- Takes 1000 A from one pole's flexible braids out through the casing's rear wall to a busbar.
- Datum: middle of the inner end; Y runs outward.
- Outer end at Y 133: a bar end 80 wide to DIN 43673, four 13.5 holes on a 40 mm square, the first pair 20 from the end.
- Inner end: braid feet are brazed on and need a face 61 × 17.
- On top: a block that ties the bar to the rear wall, held by two M6 screws at X ±9, Y 19.5. They enter the bar by 13.5 mm.
- The casing holds the bar's edges and faces from Y 4 to 47; its opening is made to suit the bar.
- A 65 kA fault pushes the bar down with about 5 kN, spread over its length.
- In air, indoors, warm.
- Yearly need: 8000.

Standard drawn copper flat of 80 × 20 already has the width that the bar end asks for. It is sawn to 133 mm, faced at the inner end for brazing, drilled, and silvered so the bolted joints stay good.

The thickness follows from three needs. The braid feet want 17 mm of height. The M6 screws want 13.5 mm of thread, and tapping right through 20 mm gives that without a blind hole. Third comes the fault: if the busbars gave no support, 86 mm would overhang the casing, and 37.6 N/mm × 86² / 2 = 139 Nm gives 26 MPa in the full section. A 10 mm bar would see four times that.

Current hardly loads it. Across a pair of busbar holes, (80 − 27) × 20 = 1060 mm² remains, or 0.94 A/mm². The bar therefore stays cool enough to lead heat from the braids to the busbar.

CAD program (build123d, mm):

```python
"""Lower conductor."""

import cmath
import math
from build123d import *

def polar(radius, degrees):
    return cmath.rect(radius, math.radians(degrees))


def angle(way):
    return math.degrees(cmath.phase(way))


BOTH = (-1, 1)
BAR_W, BAR_T, BAR_END = 80, 20, 265
BAR_HOLE, BAR_HOLES = 13.5, [(-20, 20), (20, 20), (20, 60), (-20, 60)]  # DIN 43673: across, and back from the end
LOWER_BAR = 132 + 82j
STACK_SCREW = 9
STACK_Y = 151.5


def xy(place):
    return (place.real, place.imag)


def profile(*corners):
    """A face with straight sides. A corner is a place, or (place, radius)."""
    corners = [c if isinstance(c, tuple) else (c, 0) for c in corners]
    runs = []
    for k, (place, radius) in enumerate(corners):
        back, on = (corners[i % len(corners)][0] - place for i in (k - 1, k + 1))
        back, on = back / abs(back), on / abs(on)
        half = abs(cmath.phase(on / back)) / 2
        reach = radius / math.tan(half)
        crown = place + polar(radius / math.sin(half) - radius, angle(back + on))
        runs.append((place + back * reach, crown, place + on * reach))
    return closed(runs)


def closed(runs):
    """A face from arcs (start, crown, end) and the lines between them; an arc of no length is a sharp corner."""
    edges = []
    for (start, crown, end), following in zip(runs, runs[1:] + runs[:1]):
        if abs(end - start) > 1e-6:
            edges.append(Edge.make_three_point_arc(xy(start), xy(crown), xy(end)))
        if abs(following[0] - end) > 1e-6:
            edges.append(Edge.make_line(xy(end), xy(following[0])))
    face = Face(Wire(edges))
    return face if face.normal_at().Z > 0 else -face


def rect(a0, a1, b0, b1, radius=0):
    return profile(*[(complex(a, b), radius) for a, b in ((a0, b0), (a1, b0), (a1, b1), (a0, b1))])


def field(a, b, wide, high, radius=0):
    return rect(a - wide / 2, a + wide / 2, b - high / 2, b + high / 2, radius)


def disc(a, b, diameter):
    return Face(Wire.make_circle(diameter / 2, Plane((a, b, 0))))


def prisms(faces, plane, amount, draft, mode):
    placed = [plane * face for face in (faces if isinstance(faces, list) else [faces])]
    extrude([face if amount > 0 else -face for face in placed], abs(amount), taper=draft, mode=mode)


def along_y(faces, start, end, draft=0, mode=Mode.ADD):
    """Extrudes faces of the front view (x, z) in the open BuildPart. With draft they narrow toward the end."""
    prisms(faces, Plane.XZ.offset(-start), start - end, draft, mode)


def along_z(faces, start, end, draft=0, mode=Mode.ADD):
    """The same for faces of the plan (x, y)."""
    prisms(faces, Plane.XY.offset(start), end - start, draft, mode)


CUT = Mode.SUBTRACT


def conductor(inner_end):
    """From its inner end along +y. The outer end is a bar end 80: four holes of 13.5, 20 and 60 from the end, 40 across."""
    length = BAR_END - inner_end.real
    along_y(field(0, 0, BAR_W, BAR_T), 0, length)
    along_z([disc(u, length - back, BAR_HOLE) for u, back in BAR_HOLES], -BAR_T, BAR_T, mode=CUT)


with BuildPart() as bar:
    conductor(LOWER_BAR)
    along_z([disc(s * STACK_SCREW, STACK_Y - LOWER_BAR.real, 6) for s in BOTH], -BAR_T, BAR_T, mode=CUT)

result = bar.part
```
